The portal is the right leg plate of a robot's lift frame, and joins the frame's plate to the front and rear rockers. With the lift down, measured from the deck's axis and the floor: the plate's underside is 193 mm up and has slots of 43 × 25.6 mm at 125 mm behind and 115 mm ahead, centred 160.5 mm to the right; a pin with a 16 mm pilot sits 158 mm ahead and a 20 mm press-fit stud 267 mm behind, both 56 mm up; screws end at the plate's underside 65 mm ahead and behind, 158 mm to the right; rockers swing past below 165 mm, so there the outer face must lie 168.5 mm from the centre plane; and above 150 mm nothing may reach more than 194 mm back, where a bellows leans in. Each pin can load it with 3.5 kN upright and 3.5 kN lengthwise, 500 times a year a new one is needed, and it works indoors.

The part is welded to the frame, so S355 suits it. It is plasma cut from 25 mm plate. After welding, the outer face below the step is milled down to 20.5 mm and the pin seats are reamed. The 4.5 mm of stock takes up the play in the slots and the weld's pull.

Two 40 mm tabs, 10 mm high, locate it in the slots. Between the legs runs a girder 41 mm deep, with two 7 mm pockets for the screw tips. There 34 mm remains. The rear pocket bears the most, as it lies farther from its pin: 3.5 kN × (201 + 113 mm) = 1.10 kN m gives 279 MPa, about four fifths of the yield, without counting the frame plate's help.

The front leg widens upward from 36 mm at the pin, as its bending does. The rear leg starts at the stud, bends at a knee 94 mm up and joins the girder 190 mm back, so only its low part passes the bellows' limit.

CAD program (FreeCAD, mm):

```python
"""Right portal, seen from outside: X is forward from the deck's axis, Y up from the floor, and Z outward from the inner face, 148 mm from the centre plane."""

from math import acos, asin, atan2, cos, degrees, hypot, radians, sin
import FreeCAD as App
import Part
from FreeCAD import Vector

LEAD_IN = 0.5
PIN_D = 20
PIN_PILOT = (16, 11.5)
STROKE = 60
ROCKER_ARM = 90
PIVOT_X, PIVOT_Z, SPAN = 243, 86, 425
THROW = STROKE / 2
GIRDER_Z = 152
LEG_R = 17
LEG_FLARE = 52
TAB_XS = (-125, 115)
TAB = (40, 10)
PORTAL_PLATE, PORTAL_T, PORTAL_STEP_Z = 25, 20.5, 165  # after welding, the outer faces below the step are milled to 337 +-0.1 across the frame; the stock takes up plate, slot and weld
TIP_R, KNEE, KNEE_R = 18, (-175, 94), 26  # the rear leg bends back below the bellows
FRAME_Z = 193
PORTAL_TAIL = -190  # frame and portals end short of the bellows' foot, which leans toward them when the rear caster rides up
RING_PCD = 342
SWING = degrees(asin(THROW / ROCKER_ARM))  # the rockers stand this far below level, and rise as far above it
TIP_X, TIP_Z = PIVOT_X - ROCKER_ARM * cos(radians(SWING)), PIVOT_Z - THROW
SIDES = (1, -1)


def polar(radius, angle, about=(0, 0)):
    return about[0] + radius * cos(radians(angle)), about[1] + radius * sin(radians(angle))


def ring_of(diameter, count, start=0):
    return [polar(diameter / 2, start + 360 * k / count) for k in range(count)]


def upright(shape):
    """The edges that run through the full thickness of the plate."""
    return [e for e in shape.Edges if abs(e.CenterOfMass.z - PORTAL_PLATE / 2) < 0.01]


def oblong(x0, x1, y0, y1, radius=0):
    box = Part.makeBox(x1 - x0, y1 - y0, PORTAL_PLATE, Vector(x0, y0, 0))
    return box.makeFillet(radius, upright(box)) if radius else box


def hull_of(*rounds):
    """The taut outline round (x, y, radius) circles, which are given anticlockwise."""
    pairs = list(zip(rounds, rounds[1:] + rounds[:1]))
    ways = [degrees(atan2(b[1] - a[1], b[0] - a[0]) - acos((a[2] - b[2]) / hypot(b[0] - a[0], b[1] - a[1]))) for a, b in pairs]
    edges = []
    for (a, b), way, onward in zip(pairs, ways, ways[1:] + ways[:1]):
        turn = (onward - way) % 360
        start = Vector(*polar(a[2], way, a), 0)
        touch, middle, end = [Vector(*polar(b[2], way + turn * k, b), 0) for k in (0, 0.5, 1)]
        edges.append(Part.LineSegment(start, touch).toShape())
        edges.append(Part.Arc(touch, middle, end).toShape())
    return Part.Face(Part.Wire(edges)).extrude(Vector(0, 0, PORTAL_PLATE))


def bushed(link, *seats, thickness):
    """A link whose seats (x, y, diameter) have a lead-in on both faces."""
    for x, y, d in seats:
        r = d / 2
        link = link.cut(Part.makeCylinder(r, thickness, Vector(x, y, 0)))
        link = link.cut(Part.makeCone(r + LEAD_IN, r, LEAD_IN, Vector(x, y, 0)))
        link = link.cut(Part.makeCone(r, r + LEAD_IN, LEAD_IN, Vector(x, y, thickness - LEAD_IN)))
    return link


TIP_XS = (TIP_X - SPAN, TIP_X)
PORTAL_SEATS = [(TIP_XS[0], TIP_Z, PIN_D), (TIP_XS[1], TIP_Z, PIN_PILOT[0])]
RING_HOLES = ring_of(RING_PCD, 8, 22.5)


def portal_plan():
    """A side of the lift frame, drawn at its own x and height."""
    (rear, front), knee, hip, flare = TIP_XS, (*KNEE, KNEE_R), GIRDER_Z + LEG_R, LEG_FLARE - LEG_R
    plan = hull_of((front, hip, TIP_R), (front - flare, hip, LEG_R), (front, TIP_Z, TIP_R))
    plan = plan.multiFuse([
        hull_of((rear, TIP_Z, TIP_R), knee),
        hull_of(knee, (PORTAL_TAIL + LEG_FLARE + 4, hip, LEG_R), (PORTAL_TAIL + LEG_R, hip, LEG_R)),
        oblong(PORTAL_TAIL, front + TIP_R, hip, FRAME_Z),
        oblong(KNEE[0], front, GIRDER_Z, FRAME_Z),
    ]).removeSplitter()
    corners = []
    for e in upright(plan):
        c = e.CenterOfMass
        if abs(c.y - GIRDER_Z) < 0.01 or c.x < PORTAL_TAIL and KNEE[1] < c.y < GIRDER_Z:
            corners.append(e)
    plan = plan.makeFillet(25, corners)
    tabs = [oblong(x - TAB[0] / 2, x + TAB[0] / 2, FRAME_Z - TAB[1], FRAME_Z + TAB[1]) for x in TAB_XS]
    plan = plan.multiFuse(tabs).removeSplitter()
    for s in SIDES:  # room for the tips of the screws in the frame's plate
        x = s * RING_HOLES[1][0]
        plan = plan.cut(oblong(x - 12, x + 12, FRAME_Z - 7, FRAME_Z + 7, 5))
    return plan


# the full plate stands only above the step
below_step = Part.makeBox(SPAN + 4 * TIP_R, PORTAL_STEP_Z, PORTAL_PLATE - PORTAL_T, Vector(TIP_XS[0] - 2 * TIP_R, 0, PORTAL_T))
part = bushed(portal_plan().cut(below_step), *PORTAL_SEATS, thickness=PORTAL_T)

result = part.removeSplitter()
Part.show(result)
```
